Staff free the brakes of a dead delivery robot by pulling a knob to the rear with about 70 N, and a hasty pull may reach 200 N; this piece holds the knob's control on an aluminium deck 5 mm thick. The control's axis is level, 23 mm above the deck. It has an M10 neck 10 mm long with a nut 4 mm thick behind, and in front a barrel 15 mm thick and 44 mm long with two cables that are already attached. Measured forward from the barrel's shoulder, the deck has 4.5 mm holes at 14 and 26 mm, right under the axis, and they can be reached only from below. A cable grommet leaves 14 mm free to one side of the axis. The maker builds 300 robots a year.

This is a plain angle, so I laser cut and bend it from 4 mm S235 and zinc plate it. The foot points forward, under the barrel. Its two holes are tapped M4, so the screws come up through the deck and only about 1 mm shows above the foot, well below the barrel.

The pull bends the upright at its root: 200 N x 23 mm = 4.6 N m. At 24 mm wide and 4 mm thick that is 4,600 / 64 = 72 MPa, against 235 for the steel; the normal 70 N makes 25 MPa. The width also leaves 2 mm to the grommet.

The neck sits in a slot 10.3 mm wide that is open at the top. With a closed hole, the control would have to be threaded through and its nut put on in a cramped place. Here it drops in with the nut already on, cables attached, and one turn of a spanner holds it.

The model, in build123d:

```python
"""Release bracket. A steel angle on the deck that takes the pull on the brakes' release knob. The control drops into its slot with its nut on.

Drawn in the robot's place: the origin is on the floor under the robot's centre, Y points to the rear and Z up.
The deck's top is at Z = 339, the barrel's shoulder at Y = 168 and the control's axis at X = -118, Z = 362."""

from build123d import *

WALL = 4
SLOT_Z1 = 330
KNOB_X = -118
KNOB_Y = 168
KNOB_Z = 362
KNOB_NECK_D = 10
PLATE_T = 5
DECK_Z = SLOT_Z1 + WALL
DECK_TOP = DECK_Z + PLATE_T
KNOB_BRACKET_T, KNOB_BRACKET_W, KNOB_SCREWS = 4, 24, [(KNOB_X, 142), (KNOB_X, 154)]


def outline(*corners):
    """A face through corners (x, y), or (x, y, radius) where they are rounded."""
    with BuildSketch(mode=Mode.PRIVATE) as sketch:
        with BuildLine():
            Polyline([corner[:2] for corner in corners], close=True)
        make_face()
        for x, y, *radius in corners:
            if radius:
                fillet(sketch.vertices().sort_by_distance((x, y, 0))[0], radius[0])
    return sketch.sketch.face()


def folded(path, thickness):
    """The section of a bent sheet that lies to the left of a path. Inside radii are one thickness unless a corner names its own."""
    points = [Vector(*corner[:2]) for corner in path]
    ways = [(b - a).normalized() for a, b in zip(points, points[1:])]
    near, far = [], []
    for corner, point, before, after in zip(path, points, [ways[0], *ways], [*ways, ways[-1]]):
        across = point + Vector(0, 0, 1).cross(before + after) * (thickness / (1 + before.dot(after)))
        turn, radius = before.cross(after).Z, corner[2] if len(corner) > 2 else thickness
        bent = abs(turn) > 1e-6
        near.append((point.X, point.Y, radius + thickness * (turn > 0))[:2 + bent])
        far.append((across.X, across.Y, radius + thickness * (turn < 0))[:2 + bent])
    return outline(*near, *reversed(far))


def above(points, z):
    """Places on a face at height z that looks up."""
    return [Pos(x, y, z) for x, y in points]


def holes(places, diameter, depth=None):
    with Locations(*places):
        Hole(diameter / 2, depth)


face = KNOB_Y + KNOB_BRACKET_T
with BuildPart() as bracket:
    with BuildSketch(Plane.YZ.offset(KNOB_X)):
        add(folded([(135, DECK_TOP), (face, DECK_TOP), (face, KNOB_Z + 11)], KNOB_BRACKET_T))
    extrude(amount=KNOB_BRACKET_W / 2, both=True)
    with BuildSketch(Plane.XZ.offset(-face)):
        SlotCenterPoint((KNOB_X, KNOB_Z + 11), (KNOB_X, KNOB_Z), KNOB_NECK_D + 0.3)
    extrude(amount=KNOB_BRACKET_T, mode=Mode.SUBTRACT)
    holes(above(KNOB_SCREWS, DECK_TOP), 4, 5)

result = bracket.part
```
